Three cameras steer a robotic mower, and this part holds them in line inside a sealed plastic head. Datum: the middle lens's axis, at the plane on which the camera backs sit. The lenses are 40.5 mm apart in a level row. Each camera is 15.4 × 14 mm, with M2 threads 5.5 mm to the side and 4.95 mm up, and the same opposite; its 3 mm lead leaves backward on the lens's axis. The head's floor is 14.5 mm below the axis, with screws of 2.9 mm at ±22 mm, 12 mm behind the datum plane. The front bezel is drawn on by two more, at ±20 mm and 4 mm up. Keep within 105 mm of width and 20 mm behind the plane. Rough handling shakes it with up to 500 m/s²; each camera weighs 9 g. Production is 60,000 a year, for -10 to 50 °C.

The load is small: 0.027 kg of cameras × 500 m/s² = 14 N. What counts is that the three lenses keep their places while the plastic round them warms and creeps. So all three sit on one flat piece of metal, pierced in one die, and the hole pattern hardly changes from bar to bar.

It is 1.5 mm aluminium 5052-H32, which bends without cracking and does not rust. The upright plate is 101 × 17 mm, just larger than the row of cameras. A foot 60 mm wide and 17 mm deep is bent back from it and screwed to the floor. At the bend 14 N × 14.5 mm on a section of 22 mm³ is 9 MPa.

Each camera has two 2.4 mm screw holes and a 5 mm hole for its lead. Four 3.6 mm holes take the floor and bezel screws, so the bezel is drawn on to the same plate as the lenses. A progressive die pierces, notches, bends and cuts off.

CAD program (FreeCAD, mm):

```python
"""Camera bar. A bent aluminium strip that keeps the three cameras in line.

The origin is the mower's, on the ground under the middle of the rear axle. The brief's datum lies at (0, -319, 253);
the cameras face -y, and +z is up.
"""

import math
import FreeCAD as App
import Part
from FreeCAD import Vector

WALL = 2.5
BIG, SMALL = 3.5, 2.9  # thread-forming screws, ISO 7049 ST3.5 and ST2.9
CLEAR = {BIG: 4.2, SMALL: 3.6}
HEAD_FRONT = -319
HEAD_LEVELS = [(236, 45.5), (242, 55.3), (262, 55.7), (271, 45.5)]  # z, half width
LENS_Z = 253
LENS_PITCH = 40.5
HEAD_BASE_SCREW = (22, -307)


def both(half):
    """A half outline or a list of places, and its mirror image in x."""
    return [*half, *((-p[0], *p[1:]) for p in reversed(half) if p[0])]


HEAD_FLOOR = HEAD_LEVELS[0][0]
BAR_T, CAMERA_SCREW, BEZEL_SCREW = 1.5, 5.5, (20, 257)


def lens_places():
    return [(k * LENS_PITCH, LENS_Z) for k in (-1, 0, 1)]


CAMERA_HOLES = [(s * CAMERA_SCREW, s * CAMERA_SCREW * 0.9) for s in (-1, 1)]
BAR_PLATE, BAR_FOOT = (101, 17), (60, 17)


def camera_bar_holes():
    """Diameter, x and z of the holes in the bar's upright plate."""
    holes = [(CLEAR[SMALL], x, z) for x, z in both([BEZEL_SCREW])] + [(5, x, z) for x, z in lens_places()]
    return holes + [(2.4, x + u, z + v) for x, z in lens_places() for u, v in CAMERA_HOLES]


floor, y, (width, toe) = HEAD_FLOOR + WALL, HEAD_FRONT, BAR_FOOT

# The bend's two arcs share one centre
x0 = -width / 2
bend = Vector(x0, y + 2 * BAR_T, floor + 2 * BAR_T)
diagonal = Vector(0, -1, -1) * math.sqrt(0.5)
outer = [Vector(x0, y, bend.z), bend + diagonal * (2 * BAR_T), Vector(x0, bend.y, floor)]
inner = [Vector(x0, bend.y, floor + BAR_T), bend + diagonal * BAR_T, Vector(x0, y + BAR_T, bend.z)]
section = Part.Wire([
    Part.Arc(*outer).toShape(),
    *Part.makePolygon([outer[2], Vector(x0, y + toe, floor), Vector(x0, y + toe, floor + BAR_T), inner[0]]).Edges,
    Part.Arc(*inner).toShape(),
    *Part.makePolygon([inner[2], Vector(x0, y + BAR_T, LENS_Z), Vector(x0, y, LENS_Z), outer[0]]).Edges,
])
foot = Part.Face(section).extrude(Vector(width, 0, 0))
plate = Part.makeBox(BAR_PLATE[0], BAR_T, BAR_PLATE[1], Vector(-BAR_PLATE[0] / 2, y, LENS_Z - BAR_PLATE[1] / 2))
bar = foot.fuse(plate).removeSplitter()

holes = [Part.makeCylinder(d / 2, 15, Vector(x, -325, z), Vector(0, 1, 0)) for d, x, z in camera_bar_holes()]
holes += [Part.makeCylinder(CLEAR[SMALL] / 2, 7, Vector(*xy, 235)) for xy in both([HEAD_BASE_SCREW])]

result = bar.cut(holes)
Part.show(result)
```
